Design the closure of a gear box that also carries its servo motor. The box's open end measures 395 x 290 mm outside, with 20 mm corners, and has an O-ring in its face. From its centre, across and up, it has M8 threads at (±175.5, ±123), (-57.5, ±134), (58.5, ±134) and (±186.5, 0) mm, and 10 mm dowels at (-145.5, 128) and (145.5, -128). The motor's axis is at (-96.5, 0). The motor weighs 52 kg, gives 110 N m at peak, and has a 114.3 mm spigot and a 180 mm square flange, 20 mm thick, with four M12 screws on a 200 mm circle at 45°. A pinion of 78 mm diameter goes in with it. Oil stands inside up to 40 mm below the centre, and splashes above that; cables are clipped to the outer face. Twenty a year are wanted.

The plate sets the distance between motor and gear, so two dowels locate it and the motor's bore is milled to 114.3 mm. The pinion passes through that bore, so the motor comes off with the plate in place. The oil is drained first, since it stands 17 mm above the bore's lowest point.

Thickness follows from the threads. The M12 holes are drilled 23 mm deep and must stay blind, because oil lies behind them. At 29 mm, almost 6 mm of metal remains, less the drill's point: under a 118° point it is 2.7 mm.

The ten M8 heads are sunk, since the motor's flange partly covers the one at (-186.5, 0). An O-ring groove of 133 mm mean diameter rings the bore inside the motor's screws. Six blind M5 threads hold cable clips.

S355 plate is plasma cut to the box's outline. Both faces are ground, since one seals the box's O-ring and the other squares the motor. The bore and groove are then milled.

The part in FreeCAD (millimetres):

```python
"""Motor plate. x runs across and y up; the centre of the box's open end is at (717.5, 190), and z = 0 is the face on the box."""

import math

import FreeCAD as App
import Part
from FreeCAD import Vector

PITCH = {4: 0.7, 5: 0.8, 6: 1, 8: 1.25, 10: 1.5, 12: 1.75, 16: 2, 24: 3, 30: 3.5, 36: 4}  # ISO 261
CORE = {4: 3.3, 5: 4.2, 6: 5, 8: 6.8, 10: 8.5, 12: 10.2, 16: 14, 24: 21, 30: 26.5, 36: 32}
CLEAR = {4: 4.5, 5: 5.5, 6: 6.6, 8: 9, 10: 11, 12: 13.5, 16: 17.5, 24: 26, 30: 33}  # ISO 273
SINK = {4: 8, 5: 10, 6: 11, 8: 15, 10: 18, 12: 20, 16: 26, 24: 40, 30: 50}  # DIN 974
GROOVE = {2: (1.6, 2.8), 3: (2.4, 4.1), 4: (3.2, 5.4), 5.3: (4.3, 7.2)}  # O-ring grooves by cord: depth, width
SUNK = {d: d + 1 for d in SINK}  # depth of a counterbore
WORM_Y = 765
WORM_Z = 190
SPUR_MODULE = 3
GEAR_TEETH = 72
PINION_TEETH = 24
MOTOR_Y = WORM_Y - SPUR_MODULE * (GEAR_TEETH + PINION_TEETH) / 2
MOTOR_SPIGOT = (114.3, 3.2)
MOTOR_SCREWS = (100, 4, 45)
BOX_Y = (520, 915)
BOX_H = 290
BOX_R = 20
MOTOR_PLATE_T = 29
FACE_SEAL_D = 133
SMALL_DOWEL = (10, 40)
PLATE_SCREWS = [(y, WORM_Z + s * z) for y, z in ((542, 123), (660, 134), (776, 134), (893, 123)) for s in (-1, 1)] + [(531, WORM_Z), (904, WORM_Z)]
PLATE_DOWELS = [(572, WORM_Z + 128), (863, WORM_Z - 128)]
PLATE_CLIPS_Y, PLATE_CLIPS_Z = (555, 700, 845), (84, 296)


def polar(r, angle):
    return r * math.cos(math.radians(angle)), r * math.sin(math.radians(angle))


def circle(pattern, z=0):
    """The points of a hole circle."""
    r, count, first = pattern
    return [Vector(*polar(r, first + k * 360 / count), z) for k in range(count)]


def drill(places, *steps):
    """A stepped hole down from each place: (diameter, depth) from the mouth inward."""
    cutters = []
    for p in places:
        z0 = 0
        for d, depth in steps:
            cutters.append(Part.makeCylinder(d / 2, depth - z0, p - Vector(0, 0, depth)))
            z0 = depth
    return cutters


def tap(places, d, depth):
    return drill(places, (d, depth), (CORE[d], depth + 3 * PITCH[d]))


def counterbore(places, d, through):
    return drill(places, (SINK[d], SUNK[d]), (CLEAR[d], through))


def motor_plate_holes():
    """The tapped holes are blind: the gears' oil and the box's O-ring lie behind them."""
    top = MOTOR_PLATE_T
    return (counterbore([Vector(*p, top) for p in PLATE_SCREWS], 8, top)
            + drill([Vector(*p, top) for p in PLATE_DOWELS], (SMALL_DOWEL[0], top))
            + tap([Vector(MOTOR_Y, WORM_Z, 0) + p for p in circle(MOTOR_SCREWS, top)], 12, 18)
            + tap([Vector(y, z, top) for z in PLATE_CLIPS_Z for y in PLATE_CLIPS_Y], 5, 11))


depth, width = GROOVE[3]
plate = Part.makeBox(BOX_Y[1] - BOX_Y[0], BOX_H, MOTOR_PLATE_T, Vector(BOX_Y[0], WORM_Z - BOX_H / 2, 0))
plate = plate.makeFillet(BOX_R, [e for e in plate.Edges if e.BoundBox.ZLength > MOTOR_PLATE_T / 2])

spigot = Part.makeCylinder(MOTOR_SPIGOT[0] / 2, MOTOR_PLATE_T + 2, Vector(MOTOR_Y, WORM_Z, -1))  # servo 180 input
plate = plate.cut(spigot)

groove_base = Vector(MOTOR_Y, WORM_Z, MOTOR_PLATE_T - depth)
groove = Part.makeCylinder((FACE_SEAL_D + width) / 2, depth, groove_base).cut(
    Part.makeCylinder((FACE_SEAL_D - width) / 2, depth, groove_base))
plate = plate.cut(groove)

plate = plate.cut(motor_plate_holes())

result = plate.removeSplitter()
Part.show(result)
```
